Please design the lid of a robot's head drum, with the support for the nodding face above it. The drum's foot, on its turning axis, is the datum: x right, y forward, z along the axis, mm.

The drum ends at z 58. Its outline has straight sides at x ±27 and round ends, from y -43 to 27, and its bore is 37.4. Pilot holes for 2.9 mm screws are at (±20, -8) and (16, 15). A servo inside needs its lead brought out near y -16.

The nod axis runs along x at y 20, z 110. On the left a servo horn of 20 diameter faces x -10.5, with M3 threads on a 14 circle. On the right a bearing of 6 bore fills x 13 to 20. The face's two ribs have their inner sides at x ±11.5, and the right one has a 20 mm opening about the nod axis, free until the bearing goes in. The servo can reach 2.9 N m. Indoors; 20 a year.

One piece does both jobs: a 4 mm lid, and a mast 21 mm wide that rises from it and leaves 1 mm to each rib. A 37 mm pilot, 1.5 mm deep, centres it in the drum's bore. A slot over the servo's sockets lets the lead out.

The mast is 32 mm deep at its foot, so 2.9 N m makes only about 0.8 MPa there, and 1.4 MPa where it narrows to 24 mm; the depth is for a steady face. Its top is a 24 mm round about the nod axis.

Two M3 screws hold the horn, 14 mm apart, and share the torque as about 207 N each. They enter from the right through deep counterbores, because the servo covers the left side. Between them a hole takes a pressed 6 mm pin for the bearing.

Sintered nylon gives this shape without supports. The pin's hole is printed 0.09 mm small and finished in a jig, as a print alone won't hold a press fit.

The part in FreeCAD (millimetres):

```python
"""Head mast."""

import FreeCAD as App
import Part
from FreeCAD import Vector

X = Vector(1, 0, 0)
Z = Vector(0, 0, 1)
UNDERSIZE = 0.09  # of a pin's hole in nylon as printed, before it is reamed
LEAD = 0.5  # lead-in chamfers
NOD_Y, NOD_Z = 20, 110  # the head's pitch axis, from the foot of the drum
HORN_HOLES = 7
DRUM_R, DRUM_BACK, DRUM_HIGH, LID_THICK = 27, 16, 58, 4
LID_SCREWS = [(-20, -8), (20, -8), (16, 15)]
MAST_HALF = 10.5
NOD_HORN_SCREWS = [Vector(-MAST_HALF + 7, NOD_Y + s * HORN_HOLES, NOD_Z) for s in (-1, 1)]
HEAD = 5.5  # head diameter of an M3 screw
CLEARANCE = {2.9: 3.3, 3: 3.4}


def drum_outline():
    right = Part.LineSegment(Vector(DRUM_R, -DRUM_BACK, DRUM_HIGH), Vector(DRUM_R, 0, DRUM_HIGH))
    front = Part.Arc(Vector(DRUM_R, 0, DRUM_HIGH), Vector(0, DRUM_R, DRUM_HIGH), Vector(-DRUM_R, 0, DRUM_HIGH))
    left = Part.LineSegment(Vector(-DRUM_R, 0, DRUM_HIGH), Vector(-DRUM_R, -DRUM_BACK, DRUM_HIGH))
    back = Part.Arc(Vector(-DRUM_R, -DRUM_BACK, DRUM_HIGH), Vector(0, -DRUM_BACK - DRUM_R, DRUM_HIGH),
                    Vector(DRUM_R, -DRUM_BACK, DRUM_HIGH))
    return Part.Face(Part.Wire([c.toShape() for c in (right, front, left, back)]))


def make_head_mast():
    """The drum's lid, with the mast that carries the head's pitch axis."""
    top = DRUM_HIGH + LID_THICK
    lid = drum_outline().extrude(Z * LID_THICK)

    # pilot in the drum
    r, tip = 37 / 2, DRUM_HIGH - 1.5
    pilot = Part.makeCylinder(r, 1.5 - LEAD, Vector(0, 0, tip + LEAD))
    pilot_lead = Part.makeCone(r - LEAD, r, LEAD, Vector(0, 0, tip))

    corners = [(-8, top - 1), (24, top - 1), (NOD_Y + 12, NOD_Z), (NOD_Y - 12, NOD_Z), (2, top + 16)]
    points = [Vector(-MAST_HALF, y, z) for y, z in corners]
    web = Part.Face(Part.makePolygon(points + points[:1])).extrude(X * (2 * MAST_HALF))
    boss = Part.makeCylinder(12, 2 * MAST_HALF, Vector(MAST_HALF, NOD_Y, NOD_Z), -X)
    mast = lid.multiFuse([pilot, pilot_lead, web, boss]).removeSplitter()

    # the slot is over the yaw servo's sockets
    slot = Part.makeBox(20, 8, LID_THICK + 2, Vector(-10, -20, DRUM_HIGH - 2))
    cuts = [slot.makeFillet(2, [e for e in slot.Edges if e.BoundBox.ZLength > 1])]

    for x, y in LID_SCREWS:
        cuts.append(Part.makeCylinder(CLEARANCE[2.9] / 2, LID_THICK + 2, Vector(x, y, DRUM_HIGH - 1)))

    # clearance holes, counterbored for the head
    for at in NOD_HORN_SCREWS:
        cuts.append(Part.makeCylinder(CLEARANCE[3] / 2, 9, at - X * 8, X))
        cuts.append(Part.makeCylinder(HEAD / 2 + 0.3, 30, at, X))

    # the pitch pin's seat, with a lead-in at its mouth
    r = (6 - UNDERSIZE) / 2
    cuts.append(Part.makeCylinder(r, 2 * MAST_HALF, Vector(-MAST_HALF, NOD_Y, NOD_Z), X))
    cuts.append(Part.makeCone(r, r + LEAD, LEAD, Vector(MAST_HALF - LEAD, NOD_Y, NOD_Z), X))

    for tool in cuts:
        mast = mast.cut(tool)
    return mast.removeSplitter()


result = make_head_mast()
Part.show(result)
```
